Service staff must be able to read the type and ratings of a tool changer's arm while it is on the machine.
- The plate goes on the flat, anodised aluminium front of the arm, in a free field of 66 × 43 mm between a spring housing, a screw head and a milled step.
- Holes in the arm under that field may be at most 5.5 mm deep, because bores run below.
- The arm turns at up to 11 rad/s and is wet with coolant.
- The plate must not come loose or catch a wiping cloth, and needn't come off again.
- 300 are needed a year.

A plate of 60 × 40 mm uses most of the free field and leaves a margin all round. It is laser cut from 0.8 mm 5052 aluminium sheet, which needs no tool at 300 a year, and anodised blue against the coolant. Being aluminium like the arm, it sets up no galvanic corrosion with it.

Adhesive alone would be at the mercy of coolant creeping in from the edges, so four 2 mm drive studs hold the plate, one at each corner, 3.5 mm in from both edges. Their short shanks suit the shallow holes. The plate's holes are 2.2 mm, which allows for small errors between the two hole patterns. The corners have a 1 mm radius so that they don't catch a cloth.

A blank plate would tell service staff nothing, so the type and ratings are laser marked on its front in four lines: "Double gripper arm", "HSK-A63, 460 mm" for the holders and their centres, "Max. 8 kg per tool" and "Max. 11 rad/s". The laser bleaches the dye within the blue anodising, where coolant and wiping won't take the letters off. The capitals are 4 mm high and the lines 7 mm apart, so the text is about 48 mm long and 3 × 7 + 4 = 25 mm high. It fits between the upper and lower studs, whose 3.6 mm heads leave 33 − 3.6 = 29.4 mm. The marking has no depth, so the program gives it as a comment.

CAD program (build123d, mm):

```python
"""Rating plate."""

from build123d import *

PLATE_L = 60
PLATE_W = 40
PLATE_T = 0.8
PLATE_R = 1
STUD_INSET = 3.5
STUD_CLEAR = 2.2
PLATE_HOLES = [(i * (PLATE_L / 2 - STUD_INSET), j * (PLATE_W / 2 - STUD_INSET)) for i, j in ((-1, -1), (1, -1), (1, 1), (-1, 1))]

# Laser marked into the blue anodising of the front (+Z), centred, with capitals 4 high and lines 7 apart; it has no depth:
#   Double gripper arm
#   HSK-A63, 460 mm
#   Max. 8 kg per tool
#   Max. 11 rad/s
with BuildPart() as plate:
    with BuildSketch():
        RectangleRounded(PLATE_L, PLATE_W, PLATE_R)
        with Locations(*PLATE_HOLES):
            Circle(STUD_CLEAR / 2, mode=Mode.SUBTRACT)
    extrude(amount=PLATE_T)

result = plate.part
```
